An opening in the side of a battery cart's frame gives access to an insulated plug and fuse, and lets air in to the battery. It needs a removable cover.

- The opening is 270 mm wide and 118 mm high, in a flat upright plate of 10 mm. Its middle is the datum.
- Tapped M6 holes lie at ±152 mm across and ±50 mm up and down.
- The plate has slanted air slots of its own to both sides of the opening, with their middles 13 mm below the datum.
- At least 100 cm2 must stay open for air.
- Bars thicker than 20 mm must be kept out.
- A push of 150 N anywhere, from a foot or a tool, may not bend it for good.
- One person takes it off with a hand tool before battery service.
- Workshop air with dust and chips.
- Two per cart, 240 a year.

A flat sheet with slots meets all of this, so the cover is laser cut from S235 and painted, with no folding. It measures 340 x 140 mm and laps the opening by 35 mm at the ends and 11 mm above and below. Four 6.6 mm holes suit the M6 threads.

Three level slots of 220 x 18 mm give 3 x 38.9 = 117 cm2 of air and keep a 20 mm bar out. They would admit a finger, which is acceptable only because the plug and fuse behind are insulated. The middle slot lies 13 mm below the datum, level with the plate's own slots, and the lowest one ends flush with the opening's lower edge.

The slots' pitch of 37 mm leaves bars 19 mm wide, and these set the thickness. A bar held at both ends is worst off with the push a third of the way along: 150 x 220 x 4 / 27 = 4890 N mm. At 3 mm thickness that is 172 MPa; at 2 mm it would be 386 MPa, above the yield of 235. The corners are rounded to 8 mm.

The model, in CadQuery:

```python
"""Vent cover."""

import cadquery as cq

SIDES = (1, -1)  # right, left
CLEAR = {3: 3.2, 4: 4.5, 5: 5.5, 6: 6.6, 8: 9, 10: 11, 12: 13.5, 16: 17.5, 20: 22}  # clearance holes by thread
VENT_W, VENT_L, VENT_Z, VENT_PITCH = 18, 220, 292, 37
VENT_COVER, VENT_COVER_T, VENT_COVER_Z, VENT_COVER_HOLES = (340, 140), 3, 305, (304, 100)


def grid(across, along):
    """The four corners of a hole pattern."""
    return [(i * across / 2, j * along / 2) for i in SIDES for j in SIDES]


vents = (
    cq.Workplane("XY", origin=(0, VENT_Z - VENT_COVER_Z, 0))
    .rarray(1, VENT_PITCH, 1, 3)
    .slot2D(VENT_L, VENT_W)
    .extrude(VENT_COVER_T)
)

cover = (
    cq.Workplane("XY")
    .rect(*VENT_COVER)
    .extrude(VENT_COVER_T)
    .edges("|Z")
    .fillet(8)
    .cut(vents)
)

holes = (
    cq.Workplane("XY")
    .pushPoints(grid(*VENT_COVER_HOLES))
    .circle(CLEAR[6] / 2)
    .extrude(VENT_COVER_T)
)

result = cover.cut(holes)
```
